Inside a robot's hand, a gearmotor behind two steel palm plates drives the fingers by a screw between them. One block must hold the motor and keep the plates apart. Datum: the centre of the motor's front face.

- The plates' inner faces are 15 mm apart and the motor's axis lies midway. There they are at least 56 mm wide.
- The motor's 8 mm screw turns on the axis. Two M4 threads lie 10 mm to each side of it, in the plane midway between the plates.
- M6 screws through the front plate must hold on the block, 21 mm to each side and 7.5 mm ahead of the datum.
- The screw's nut comes back to 26.5 mm ahead of the datum.
- The motor's front face is level with the plates' rear edges. Over the gap's 15 mm it is 35 mm wide on average.
- Gripping presses the motor forward on the block with 3,700 N at peak.
- Five a year, used outdoors.

The gap between the plates sets one side at 15 mm, and 15 mm square S235 bar fills it without milling. Sawn to 54 mm it stays inside the plates' 56 mm.

Its 15 mm along the motor's axis puts the M6 threads in mid-thickness. It also leaves 11.5 mm to the nut, enough for the 4 mm heads of the motor's screws.

Gripping pushes the motor against the block, so the M4 screws don't carry that thrust. On about 430 mm² of contact, 3,700 N makes 9 MPa.

A 9 mm hole clears the turning screw, two of 4.5 mm pass the motor's screws, and two M6 threads cross them at right angles. At least 3 mm of steel stays between holes and at the ends. The block is welded to the rear plate and tapped afterwards.

The model, in CadQuery:

```python
"""Palm block, about its own centre: x runs across the hand, y forward along the motor's axis, z toward the front plate.

The motor's front face lies at y = -7.5.
"""

import cadquery as cq

SIDES = (-1, 1)  # left, right
CLEAR = {3: 3.4, 4: 4.5, 5: 5.5, 6: 6.6, 8: 9, 10: 11, 12: 13.5, 14: 15.5}
PALM_GAP = 15
BLOCK_HALF = 27
PALM_SCREW = 6
PALM_SCREWS = (21, 103.5)
GRIP_SCREWS = 10

result = (
    cq.Workplane("XY")
    .box(2 * BLOCK_HALF, PALM_GAP, PALM_GAP)
    .faces("<Y")
    .workplane(origin=(0, 0, 0))
    .hole(CLEAR[8])
    .faces("<Y")
    .workplane(origin=(0, 0, 0))
    .pushPoints([(s * GRIP_SCREWS, 0) for s in SIDES])
    .hole(CLEAR[4])
    .faces(">Z")
    .workplane(origin=(0, 0, 0))
    .pushPoints([(s * PALM_SCREWS[0], 0) for s in SIDES])
    .hole(PALM_SCREW)
)
```
